- Left half of the case that holds a walking toy's motor, gears and leg shafts. 100,000 a year.
- Datum: hip axis and the toy's mid-plane, where the right half meets it. Positions are (back, up) in mm.
- Motor: 15 wide, 20 deep, 25 tall, shaft down on the line (0, up), lower face at 43.1. Its end bosses are 6 and 10 in diameter. It needs air.
- Gear pins, 2 in diameter: (0, 29.5), (-10.5, 28.6), (-10.6, 18). They end 8, 9.3 and 10 from the mid-plane. The gears end at 0.7, 7.35 and 7.35, and are 16.2, 16.8 and 16.8 across.
- Crankshaft: 3.5 journal at (0, 18), turning at 78 rpm. The crank's hub starts at 10.55. The shaft's gear is 16.8 across, from 1.6 to 5.2.
- Fixed shafts: 4 mm at (0, 0), 3 mm at (-12, 0). The leg lever starts at 17.
- The right half has 1.8 mm holes at (-5, -6.4), (7.2, 5.3) and (-14.1, 66), for 2.3 x 8 tapping screws with 4.4 mm heads.
- Worst load on the crankshaft: 123 N at the crank pin, 18.3 from the mid-plane.
- The torso grips the case beside the hip shafts, in a slot 7.2 high on each side. The slot's wall runs from 9.6 to 11.1 from the mid-plane.

The case has to place six parallel axes and an upright motor, so one moulding carries them all and the halves part on the mid-plane. ABS is stiff enough and cheap. The walls are about 1.3 mm.

The crankshaft runs in the case's own boss, with a 3.62 mm bore. The worst load gives 123 × 27.35 / 18.1 = 186 N there, over 3.5 × 2.1 mm, or 25 MPa. That is acceptable for a rare pull.

Both fixed shafts are pressed into bores 0.04 mm under size. The hip boss runs out to 16.85 mm, just short of the lever. Its long bore is tapered for 6 mm and grips only at the outer end, so the core pin releases.

A bar joins the two shaft bosses and gives the torso something to hold. A solid bar would make a lump with the wall between the bores, 3.6 mm thick on a 1.3 mm wall: it would sink, could pull the bores out of true and would slow every shot. So the bar is cored from the inside with a pocket 5.2 mm long, 4.4 high and 2.3 deep, centred 6.3 mm ahead of the hip axis; that leaves 1.3 mm above, below and outside it, and about 1.6 mm to each bore. Low pads or bosses stop 0.1 mm short of each gear. Outside, two raised bosses leave 0.9 mm over the two pins that reach furthest. The motor stands on a shelf, beside three 2.4 mm wide vents. Thin ears with 2.6 mm holes take the screws.

The model, in build123d:

```python
"""Gearbox left. x runs left from the mid-plane, y back and z up; the hip axis is at y = 5, z = 95."""

import math
from build123d import *

WALL = 1.5
DRAFT = 1
RIB_DRAFT = 0.6
SHUT_OFF = 3  # draft where the mould's halves meet on each other
PIVOT_PLAY = 0.12  # on the diameter of the crankshaft's bore, whose core pin is lapped to size
CASE_PRESS = 0.04
PILOT_D = 1.8
CLEAR_D = 2.6
BOSS_D = 4.4
HIP = (5, 95)
LINK_SPAN = 12  # the 3 mm shaft lies this far ahead of the hip shaft
LINK = (HIP[0] - LINK_SPAN, HIP[1])
CRANK_RISE = 18
CRANK = (HIP[0], HIP[1] + CRANK_RISE)
PELVIS_HALF = 11.1
MODULE = 0.5
PINION_TEETH = 10
WHEEL_TEETH = 32
PINION_SHIFT = 0.3
WHEEL_SHIFT = -0.2
CENTRES = MODULE * ((PINION_TEETH + WHEEL_TEETH) / 2 + PINION_SHIFT + WHEEL_SHIFT)
WHEEL_R, TIP_ROOM = MODULE * (WHEEL_TEETH / 2 + 1 + WHEEL_SHIFT), 0.45  # to a wheel's tips, and the room beyond them
THIRD, CROWN = (CRANK[0] - CENTRES, CRANK[1]), (CRANK[0], CRANK[1] + 11.5)
SECOND_BEARING = math.atan2(CROWN[1] - THIRD[1], CROWN[0] - THIRD[0]) + math.acos(math.dist(THIRD, CROWN) / (2 * CENTRES))
SECOND = (THIRD[0] + CENTRES * math.cos(SECOND_BEARING), THIRD[1] + CENTRES * math.sin(SECOND_BEARING))
GEAR_ENDS = {CROWN: (-4.2, 0.7), SECOND: (-1.2, 7.35), THIRD: (1.1, 7.35)}  # x; the third gear has its wheel on the left, the others on the right
MOTOR_Z = CROWN[1] + 13.6
CASE_HALF, CASE_WALL, CASE_TOP = 9, 1.3, MOTOR_Z + 26.45
CASE = [(-10.6, 91.2, 3), (9, 91.2, 3), (9, 103.2, 1), (15.3, 107, 5), (15.3, 131), (16.5, 133), (16.5, CASE_TOP, 1.5), (-6.5, CASE_TOP, 1.5), (-6.5, 133.9, 0.8), (-15.7, 133.9, 8), (-15.7, 107, 6), (-10.6, 102.6, 1)]
CASE_SCREWS = [((0, 88.6), (0, 92)), ((12.2, 100.3), (8.3, 100.3)), ((-9.1, 161), (-5.8, 161))]  # screw, and the foot of its ear
VENTS = [(CROWN[0] + y, MOTOR_Z + 5, MOTOR_Z + 20) for y in (-4.5, 0, 4.5)]  # slots beside the motor: y, from z to z
GEAR_PIN_D, GEAR_PIN_LENGTH, GEAR_BOSS_D, GEAR_PAD_D = 2, 16, 3.9, 3.3  # a gear that ends at the wall has only a low pad
GEAR_PINS = {CROWN: 0, SECOND: 1.3, THIRD: 2}  # x of the middle of each
JOURNAL_D = 3.5
BEARING_X, BEARING_D = 10.4, 6.6
LEVER_X = 17
HIP_SHAFT_D = 4
LINK_SHAFT_D = 3
HIP_BAR_R = 3.5


def point(axis, u, v, w):
    """The point w along the axis; u and v are the other two coordinates in their usual order."""
    return Vector({"x": (w, u, v), "y": (u, w, v), "z": (u, v, w)}[axis])


def rect(u0, u1, v0, v1, r=0):
    return [(u0, v0, r), (u1, v0, r), (u1, v1, r), (u0, v1, r)]


def outline(corners, axis, w, grow=0):
    """A closed outline through corners (u, v, radius), moved outward by grow."""
    spots = [Vector(c[0], c[1]) for c in corners]
    hand = math.copysign(1, sum(a.cross(b).Z for a, b in zip(spots, spots[1:] + spots[:1])))
    runs = []
    for before, here, after, corner in zip(spots[-1:] + spots, spots, spots[1:] + spots[:1], corners):
        a, b = (here - before).normalized(), (after - here).normalized()
        turn = math.atan2(a.cross(b).Z, a.dot(b))
        tip = here + Vector(a.Y + b.Y, -a.X - b.X) * (hand * grow / (1 + a.dot(b)))
        r = max(corner[2] + grow * hand * math.copysign(1, turn), 0.1) if len(corner) > 2 and corner[2] else 0
        back = r * math.tan(abs(turn) / 2)
        runs.append([tip - a * back, tip + (b - a).normalized() * r * (1 / math.cos(turn / 2) - 1), tip + b * back] if r else [tip])
    runs = [[point(axis, p.X, p.Y, w) for p in run] for run in runs]
    edges = []
    for run, following in zip(runs, runs[1:] + runs[:1]):
        edges += [Edge.make_three_point_arc(*run)] if len(run) > 1 else []
        edges.append(Edge.make_line(run[-1], following[0]))
    return Wire(edges)


def prism(corners, axis, start, end, draft=DRAFT, grow=0):
    """The outline drawn from start to end along the axis, narrowing by the draft (widening, if that is negative)."""
    foot = outline(corners, axis, start, grow)
    if not draft:
        return Solid.extrude(Face(foot), point(axis, 0, 0, end - start))
    return Solid.make_loft([foot, outline(corners, axis, end, grow - abs(end - start) * math.tan(math.radians(draft)))], ruled=True)


def post(axis, at, d, start, end, draft=0):
    """A round post or hole, d across at its start, narrowing by the draft."""
    way = point(axis, 0, 0, end - start)
    plane = Plane(point(axis, *at, start), point(axis, 1, 0, 0), way)
    if not draft:
        return Solid.make_cylinder(d / 2, way.length, plane)
    return Solid.make_cone(d / 2, d / 2 - way.length * math.tan(math.radians(draft)), way.length, plane)


def turned(profile, axis, at=(0, 0), seam=(1, 0), angle=360):
    """The profile (radius, place along the axis) turned about the axis; three points in a list are an arc."""
    runs = [[point(axis, at[0] + r * seam[0], at[1] + r * seam[1], w) for r, w in (p if isinstance(p, list) else [p])] for p in profile]
    edges = []
    for run, following in zip(runs, runs[1:] + runs[:1]):
        edges += [Edge.make_three_point_arc(*run)] if len(run) > 1 else []
        edges += [Edge.make_line(run[-1], following[0])] if run[-1] != following[0] else []
    return Solid.revolve(Face(Wire(edges)), angle, Axis(point(axis, *at, 0), point(axis, 0, 0, 1)))


def beyond(axis, side, level=0):
    """All that lies on one side of a level."""
    return prism(rect(-300, 300, -300, 300), axis, level, level + side * 300, 0)


def stadium(a, b, r):
    """The outline of a slot or bar with round ends of radius r, from a to b."""
    along = Vector(b[0] - a[0], b[1] - a[1]).normalized() * r
    corners = [Vector(*p) + along * way + Vector(-along.Y, along.X) * hand for p, way, hand in ((a, -1, -1), (b, 1, -1), (b, 1, 1), (a, -1, 1))]
    return [(p.X, p.Y, r - 0.05) for p in corners]


def case_bore(at, d, inner, outer, taper=0):
    """A shaft's bore, with a lead-in at each mouth. A long one is drafted over the taper's length, and grips at its outer end."""
    r, way = d / 2, math.copysign(1, outer)
    wide = r + taper * math.tan(math.radians(DRAFT))
    return turned([(0, inner), (wide + 0.3, inner), (wide, inner + way * 0.3), (r, inner + way * (0.3 + taper)), (r, outer - way * 0.3), (r + 0.3, outer), (0, outer)], "x", at)


def case_notches(side):
    """Half seats for the motor's two bosses."""
    return [post("z", (0, CROWN[0]), d, z0, z1) & beyond("x", side) for d, z0, z1 in ((6.1, MOTOR_Z - 2, MOTOR_Z + 0.5), (10.2, MOTOR_Z + 24.5, MOTOR_Z + 27))]


side = 1

wall, hip_boss = side * (CASE_HALF - CASE_WALL), side * (LEVER_X - 0.15)
bosses = [post("x", at, GEAR_PAD_D if ends[side > 0] > CASE_HALF - 2 else GEAR_BOSS_D, ends[side > 0] + side * 0.1, wall, -RIB_DRAFT) for at, ends in GEAR_ENDS.items()]
with BuildPart() as case:
    add(prism(CASE, "x", 0, side * CASE_HALF, RIB_DRAFT))
    add([prism(stadium(screw, foot, BOSS_D / 2), "x", 0, side * (WALL if side > 0 else 7.6), RIB_DRAFT) for screw, foot in CASE_SCREWS])
    add(prism(CASE, "x", 0, wall, RIB_DRAFT, -1.25), mode=Mode.SUBTRACT)
    add(prism(rect(-6, 16, MOTOR_Z - 1.3, MOTOR_Z - 0.08), "x", 0, wall, -RIB_DRAFT))  # the motor stands on this
    add(prism(stadium(LINK, HIP, HIP_BAR_R), "x", side * CASE_HALF, side * (PELVIS_HALF + 0.2), 0))  # the hip bar, which the torso grips
    add(prism(rect(HIP[0] - 8.9, HIP[0] - 3.7, HIP[1] - 2.2, HIP[1] + 2.2, 0.5), "x", wall, side * (PELVIS_HALF + 0.2 - CASE_WALL)), mode=Mode.SUBTRACT)  # cores the bar between its bores, so that it doesn't sink
    add([post("x", HIP, 2 * HIP_BAR_R - 0.2, side * CASE_HALF, hip_boss, DRAFT), post("x", CRANK, BEARING_D, side * CASE_HALF, side * BEARING_X, DRAFT), *bosses])
    if side > 0:
        add([post("x", at, 4.6, CASE_HALF, CASE_HALF + x, DRAFT) for at, x in GEAR_PINS.items() if x])
    else:
        add(post("x", SECOND, 2 * (WHEEL_R + TIP_ROOM), GEAR_ENDS[SECOND][0] - TIP_ROOM, 2, -RIB_DRAFT) & post("x", THIRD, GEAR_BOSS_D + 1, -2, 2), mode=Mode.SUBTRACT)  # the second wheel passes the third pin's boss
    add([post("x", at, GEAR_PIN_D + 0.02, x + side * (GEAR_PIN_LENGTH / 2 + 0.1), -side * 2, -RIB_DRAFT) for at, x in GEAR_PINS.items()], mode=Mode.SUBTRACT)
    add([case_bore(CRANK, JOURNAL_D + PIVOT_PLAY, wall, side * BEARING_X), case_bore(HIP, HIP_SHAFT_D - CASE_PRESS, wall, hip_boss, 6), case_bore(LINK, LINK_SHAFT_D - CASE_PRESS, wall, side * (PELVIS_HALF + 0.2))], mode=Mode.SUBTRACT)
    add([prism(stadium((y, low), (y, high), 1.2), "x", side * CASE_HALF, wall, SHUT_OFF) for y, low, high in VENTS], mode=Mode.SUBTRACT)
    add(case_notches(side), mode=Mode.SUBTRACT)
    add([post("x", screw, CLEAR_D if side > 0 else PILOT_D, 0, side * 8, RIB_DRAFT) for screw, _ in CASE_SCREWS], mode=Mode.SUBTRACT)

result = case.part
```
